The magnet coil of a spring-applied brake is wound outside the magnet, then dropped into a ring groove and potted. This part carries the wire.

- Groove in steel: 56 mm inside, 85 mm outside, 12 mm deep, open on one side.
- A moving steel plate comes up to the face of the open side; nothing may stand out there.
- Potting fills the open side to 0.4 mm below the face.
- Wire: 725 turns of 0.35 mm enamelled copper, 24 V.
- Its two leads, each 1.4 mm thick, leave through a 4 mm hole in the groove's outer wall, centred 5 mm below the face.
- Coil temperature: 110 °C.
- The wire must not touch the groove's inner wall or floor.
- Yearly need: 20,000.

Every tenth of a millimetre of wall costs room for copper, so the walls are 1 mm, moulded in PBT-GF30 V0, which stands 110 °C. Draft makes that 0.9 mm at the wide end of the bore and 1.2 mm at the roots of the flanges.

The bore is 56.2 mm at its narrow end, 0.1 mm clear of the groove all round, and widens by half a degree for release from the mould. The wide end goes in first. The flanges reach 84 mm, inside the 85 mm wall. Their inner faces are drafted, since side cores form the channel.

The channel has about 114 mm² of section. The wire's copper is 725 × 0.096 = 70 mm², a fill of 61%, which asks for neat layers. At 11 mm long, with 0.2 mm under it, the bobbin ends 0.8 mm below the face. The gate sits on that flange, so the potting covers its vestige.

The leads are threaded into their hole before the bobbin goes down, and the 0.5 mm between rim and groove wall doesn't pass 1.4 mm. So the flange at the wide end has a notch in its rim, 4 mm wide and 1.2 mm deep, which gives the two leads 1.7 mm, side by side; it goes in facing the hole. One of the side cores forms it.

The model, in CadQuery:

```python
"""Bobbin. It goes into the coil groove with the wide end of its bore, z = 0, first; the gated flange then faces the open side, where the potting takes up the vestige."""

import math
import cadquery as cq

CORE_DRAFT = 2.5
MOULD_DRAFT = 0.5
FLOOR_R = 0.5
COIL_GROOVE = (56, 85)
BOBBIN_D = 84
BOBBIN_L = 11
BOBBIN_WALL = 1
BOBBIN_PLAY = 0.2
LEAD_NOTCH = (4, 1.2)  # width and depth


def lean(depth, angle=CORE_DRAFT):
    return depth * math.tan(math.radians(angle))


BOBBIN_R = (COIL_GROOVE[0] + BOBBIN_PLAY) / 2
BOBBIN_TAPER = lean(BOBBIN_D / 2 - BOBBIN_R, MOULD_DRAFT + 0.25)
BOBBIN_CHANNEL = [
    (BOBBIN_D / 2, BOBBIN_WALL),
    (BOBBIN_R + BOBBIN_WALL, BOBBIN_WALL + BOBBIN_TAPER),
    (BOBBIN_R + BOBBIN_WALL, BOBBIN_L - BOBBIN_WALL - BOBBIN_TAPER),
    (BOBBIN_D / 2, BOBBIN_L - BOBBIN_WALL),
]

bobbin = (
    cq.Workplane("XZ")
    .polyline([
        (BOBBIN_R + lean(BOBBIN_L, MOULD_DRAFT), 0),
        (BOBBIN_D / 2, 0),
        *BOBBIN_CHANNEL,
        (BOBBIN_D / 2, BOBBIN_L),
        (BOBBIN_R, BOBBIN_L),
    ])
    .close()
    .revolve(360, (0, 0, 0), (0, 1, 0))
    .edges("%CIRCLE")
    .filter(lambda e: abs(e.radius() - BOBBIN_R - BOBBIN_WALL) < 1e-3)
    .fillet(FLOOR_R)
)

# Notch through which the leads pass the leading flange as the bobbin goes down
notch = (
    cq.Workplane("XY")
    .center(BOBBIN_D / 2, 0)
    .rect(2 * LEAD_NOTCH[1], LEAD_NOTCH[0])
    .extrude(2 * BOBBIN_WALL)
    .edges("|Z")
    .fillet(FLOOR_R)
)

result = bobbin.cut(notch)
```
